A robot arm sets a tube rack down on the tray of a delivery robot and must find it within 1 mm later. One stop stands at each corner of the rack, which is 188 × 98 mm and 42 mm high, with vertical corners of 8 mm radius and a 1 mm chamfer round its lower edge; 0.5 mm of play is wanted on every side. The tray is 2.5 mm aluminium sheet, open from below. A full rack weighs about 1.2 kg and the robot, otherwise empty, brakes at up to about 4 m/s², so the push is only about 5 N, but the arm may come down a little off its mark. Disinfectant is used daily, and 3,200 stops are needed a year.

An angle round the corner holds the rack both ways with one piece. Its two legs are equal, so the same moulding turns to fit all four corners and one tool makes all 3,200.

It is a hollow ABS shell with 1.5 mm walls, 12 mm high, low enough to leave most of the rack free. Each leg is 44 mm long overall and 11 mm wide.

The inner faces lean away from the rack by the 1.5 degree draft, 0.3 mm over the height, and the top edge is rounded by 1 mm. With the 0.5 mm of play, the rack still finds its way in when it arrives up to 1.8 mm off. The inner corner's radius is 2.5 mm, so the rack's 8 mm corner never touches it.

Two bosses inside take tapping screws from under the tray, one in each leg, so the stop can't turn and its top has no recess to clean.

CAD program (build123d, mm):

```python
"""Rack stop."""

import math
from build123d import *

PILOT = 2.3
DRAFT = 1.5
STOP_L = 44
STOP_W = 11
STOP_H = 12
STOP_WALL = 1.5
STOP_SCREW = 30  # from the middle of the other leg
UP, DOWN = (Align.CENTER, Align.CENTER, Align.MIN), (Align.CENTER, Align.CENTER, Align.MAX)


def tan(degrees):
    return math.tan(math.radians(degrees))


def cones(places, d, height, draft=DRAFT, mode=Mode.ADD):
    """Drafted bosses or cores: d across at each place, narrowing over the height, up or down."""
    tip = d / 2 - abs(height) * tan(draft)
    with Locations(*places):
        Cone(*((d / 2, tip) if height > 0 else (tip, d / 2)), abs(height), align=UP if height > 0 else DOWN, mode=mode)


def at_height(places, z):
    return [(x, y, z) for x, y in places]


STOP_BOSSES = [(STOP_SCREW - STOP_W / 2, -STOP_W / 2), (-STOP_W / 2, STOP_SCREW - STOP_W / 2)]


def stop_plan(inset):
    """An angle round the rack's corner. Its inner faces meet at the origin, 0.5 mm outside the rack's sides."""
    out, inner, end = inset - STOP_W, -inset, STOP_L - STOP_W - inset
    with BuildSketch() as sketch:
        Polygon((out, out), (end, out), (end, inner), (inner, inner), (inner, end), (out, end), align=None)
        fillet(sketch.vertices(), 2.5 - inset)
    return sketch.sketch


def stop_body(inset):
    with BuildPart() as part:
        extrude(stop_plan(inset), STOP_H - inset, taper=DRAFT)
    return part.part


with BuildPart() as part:
    add(stop_body(0))
    fillet(part.edges().group_by(Axis.Z)[-1], 1)
    add(stop_body(STOP_WALL), mode=Mode.SUBTRACT)
    cones(at_height(STOP_BOSSES, STOP_H - STOP_WALL), 5.5, STOP_WALL - STOP_H, draft=0.5)
    cones(STOP_BOSSES, PILOT + 0.1, STOP_H - STOP_WALL, draft=0.5, mode=Mode.SUBTRACT)

result = part.part
```
